- Connects two pivots in the pedal linkage of an exercise machine and rocks the pedal as the crank turns.
- Each pivot has a steel hub, 40 mm across and 43 mm long, which becomes one piece with this part. The hubs' axes are parallel and 463 mm apart.
- The hubs turn in forks that are 50 mm wide inside; the part must stay within that width near its ends.
- Load: up to 4.0 kN of thrust along the line between the pivots, once in each crank turn, for 1.8 million turns. No side load by design.
- It swings in front of the user's shin, in sweat and dust.
- 4,000 a year; two in each machine.

Thrust makes this a strut, so buckling is checked first. A mild-steel box tube, 20 x 25 x 2 mm, has about 8,900 mm⁴ the weaker way. Over 463 mm between pins its Euler load is about 86 kN, more than twenty times the thrust, so the steel would yield before it buckled. Direct stress is 4000 N / 157 mm² = 25 MPa, low enough for welds that see every turn.

The 25 mm side lies along the pivot axes. It leaves 9 mm of hub at each end for the weld, and keeps the tube well inside the forks.

The tube is sawn to length and both ends are coped to the hubs' 20 mm radius. Full contact holds the spacing in the welding jig and carries the thrust through metal as well as weld. The hubs' bores are finished after welding, so the tube itself needs no close tolerance. A solid bar would do the same work with three times the swinging mass. Powder coat finishes it.

A 5 mm hole vents the tube through its front wall, away from the user's sweat, 40 mm from the lower hub's axis. Without it the welds round both hubs seal the tube: the trapped air swells and blows pinholes in the last of the bead. The hole is drilled before welding. It takes 10 mm² from the section, so the mean stress there is 4000 N / 147 mm² = 27 MPa, and about three times that at the hole's edge, which mild steel bears easily in compression.

The part in FreeCAD (millimetres):

```python
"""Front link."""

import FreeCAD as App
import Part
from FreeCAD import Vector

LINK_LENGTH = 463
HUB_D = 40
HORN = 9  # the stock ends this far from each hub's axis, before it is coped
LINK = (20, 25, 2, 3)  # box tube (w, h, wall, corner radius)
VENT_D = 5  # lets out the air that welding heats
VENT_AT = 40  # from the lower hub's axis, which is at x = LINK_LENGTH

w, h, wall, r = LINK
length = LINK_LENGTH


# A length of stock along x.
def stock(width, height, radius):
    bar = Part.makeBox(
        length - 2 * HORN, width, height, Vector(HORN, -width / 2, -height / 2)
    )
    edges = [e for e in bar.Edges if abs(e.Curve.Direction.x) > 0.9]
    return bar.makeFillet(radius, edges)


bore = stock(w - 2 * wall, h - 2 * wall, r - wall)
tube = stock(w, h, r).cut(bore)

# The first hub is turned to keep its seam off the tube.
hub = Part.makeCylinder(HUB_D / 2, 2 * h, Vector(0, 0, -h))
hubs = [
    hub.rotated(Vector(0, 0, 0), Vector(0, 0, 1), 180),
    hub.translated(Vector(length, 0, 0)),
]

# Through the front wall only, which faces +y.
vent = Part.makeCylinder(
    VENT_D / 2, w, Vector(length - VENT_AT, 0, 0), Vector(0, 1, 0)
)

result = tube.cut(hubs).cut(vent)
Part.show(result)
```
